The top of an unmanned aircraft's right fin closes the hollow blade and houses a small 2.4 GHz receiver with two whisker aerials. Datum is the point at 34 % of the chord in the joint plane, with x aft along the chord. The blade there has a 112 mm chord and is 11 mm thick. Its top 12 mm or so is solid but for a socket centred on the datum, 44.3 mm long in x, 5.8 mm thick and 16 mm deep; below that it is hollow, with 1 mm skins. The receiver, 30 mm long in x, 5 mm thick and 22 mm high, hangs inside the blade from 10 mm below the joint. Its 1.5 mm lead runs on down the blade, with over 100 mm of slack. Its 1.2 mm whiskers rise at x -6 and 16 mm and must stand 38 mm above the joint. A 2.5 x 8 mm screw enters through the blade's side at x 5, 5 mm below the joint. Air load at 220 km/h is about 5 N. The receiver must be easy to reach. Make two a year.

Radio waves must pass, so metal and carbon are out. PA12 is transparent to them, and powder printing gives the rounded tip without a mould.

The cap continues the blade's section and tapers from 11 to 4 mm thick while the leading edge sweeps back. Below the joint a tongue, 44 mm long in the chord, 5.5 mm thick and 10 mm deep, plugs into the blade and takes the 5 N of air load.

The receiver is bonded under the tongue, and its whiskers pass straight up through two 2 mm holes. One screw from the side bites into a 1.9 mm pilot in the tongue. When it is out, cap, receiver and aerials lift off together, as far as the slack in the lead allows.

The model, in CadQuery:

```python
"""Right fin cap, in the aircraft's axes: x toward the left wing tip, y aft from the nose, z up.

It is built as the left cap and then mirrored, which puts the brief's datum at (-1350, 1559, 496).
"""

import math
import cadquery as cq

CAP = [(1349, 1522, 488, 1351, 1631, 512, 102, 5.5), (1347, 1524, 498, 1350, 1630, 516, 102, 5), (1346, 1533, 509, 1349, 1630, 520, 102, 4), (1345, 1552, 518, 1348, 1629, 524, 102, 2)]


def sin(a): return math.sin(math.radians(a))


def cos(a): return math.cos(math.radians(a))


def steps(a, b, n): return [a + (b - a) * k / n for k in range(n + 1)]


def fair(rows, t):
    """The row at t on smooth curves through the given rows; t is the first column."""
    def slope(k):
        a, b, c = rows[max(k - 1, 0)], rows[k], rows[min(k + 1, len(rows) - 1)]
        p, q = b[0] - a[0], c[0] - b[0]
        return [((v - u) / p * q + (w - v) / q * p) / (p + q) if p and q else (w - u) / (p + q) for u, v, w in zip(a, b, c)]
    k = max([0] + [i for i in range(len(rows) - 1) if rows[i][0] <= t])
    h = rows[k + 1][0] - rows[k][0]
    f = (t - rows[k][0]) / h
    return [(1 + 2 * f) * (1 - f) ** 2 * a + f * (1 - f) ** 2 * h * p + f * f * (3 - 2 * f) * b + f * f * (f - 1) * h * q for a, b, p, q in zip(rows[k], rows[k + 1], slope(k), slope(k + 1))]


def foil_terms(p, q, e):
    """One side of an aerofoil as a polynomial in the root of the chord fraction, from its heights at 25, 64 and 100 %."""
    p, q = (p - 0.25 * e) / 0.375, (q - 0.64 * e) / 0.288
    a, b = (0.64 * p - 0.25 * q) / 0.39, (0.75 * q - 0.36 * p) / 0.39
    return 0, a, e, b - 2 * a, 0, a - b


def poles(terms):
    return [sum(math.comb(k, j) / math.comb(5, j) * terms[j] for j in range(k + 1)) for k in range(6)]


def foil(nose, chord, up, upper, lower):
    top, bottom = [
        [nose + chord * f + up * h for f, h in zip(poles((0, 0, 1, 0, 0, 0)), poles(foil_terms(*side)))]
        for side in (upper, lower)
    ]
    return cq.Wire.assembleEdges([
        cq.Edge.makeBezier(top),
        cq.Edge.makeLine(top[-1], bottom[-1]),
        cq.Edge.makeBezier(bottom[::-1]),
    ])


def tip_section(rows, k):
    """Nose, chord, upward direction and half thickness at row k, which may lie between rows."""
    runs = [0]
    for a, b in zip(rows, rows[1:]):
        runs.append(runs[-1] + math.dist(a[:3], b[:3]))
    i = min(int(k), len(rows) - 2)
    r = fair([(s, *row) for s, row in zip(runs, rows)], runs[i] + (k - i) * (runs[i + 1] - runs[i]))[1:]
    nose = cq.Vector(*r[:3])
    chord = cq.Vector(*r[3:6]) - nose
    up = cq.Vector(-sin(r[6]), 0, cos(r[6]))
    return nose, chord, (up - chord * (up.dot(chord) / chord.dot(chord))).normalized(), r[7]


def blade(rows, a, b):
    """The part of a fin or leg from row a to row b."""
    sections = []
    for k in steps(a, b, max(round((b - a) * 3), 3)):
        nose, chord, up, t = tip_section(rows, k)
        side = (t, 0.68 * t, 0.7)
        sections.append(foil(nose, chord, up, side, [-h for h in side]))
    return cq.Workplane(obj=cq.Solid.makeLoft(sections))


def fin_frame():
    """On the chord at the fin's top: x aft, z toward the top."""
    nose, chord, up, _ = tip_section(CAP, 0)
    return cq.Plane(nose + chord * 0.34, chord, chord.cross(up))


FIN_TOP = fin_frame()
CAP_TONGUE = (44, 5.5, -10)  # width, thickness, end
CAP_SCREW = cq.Plane(FIN_TOP.toWorldCoords((5, 5.2, CAP_TONGUE[2] / 2)), FIN_TOP.xDir, FIN_TOP.yDir)

AERIALS = (-6, 16)


def make_left_fin_cap():
    width, thickness, end = CAP_TONGUE
    tongue = cq.Workplane(FIN_TOP).workplane(offset=end).rect(width, thickness).extrude(2 - end)
    screw = cq.Workplane(CAP_SCREW).circle(1.9 / 2).extrude(-12)
    aerials = (
        cq.Workplane(FIN_TOP)
        .workplane(offset=-20)
        .pushPoints([(x, 0) for x in AERIALS])
        .circle(2 / 2)
        .extrude(60)
    )
    return blade(CAP, 0, len(CAP) - 1).union(tongue).cut(screw).cut(aerials)


piece = make_left_fin_cap()

result = piece.mirror("YZ")
```
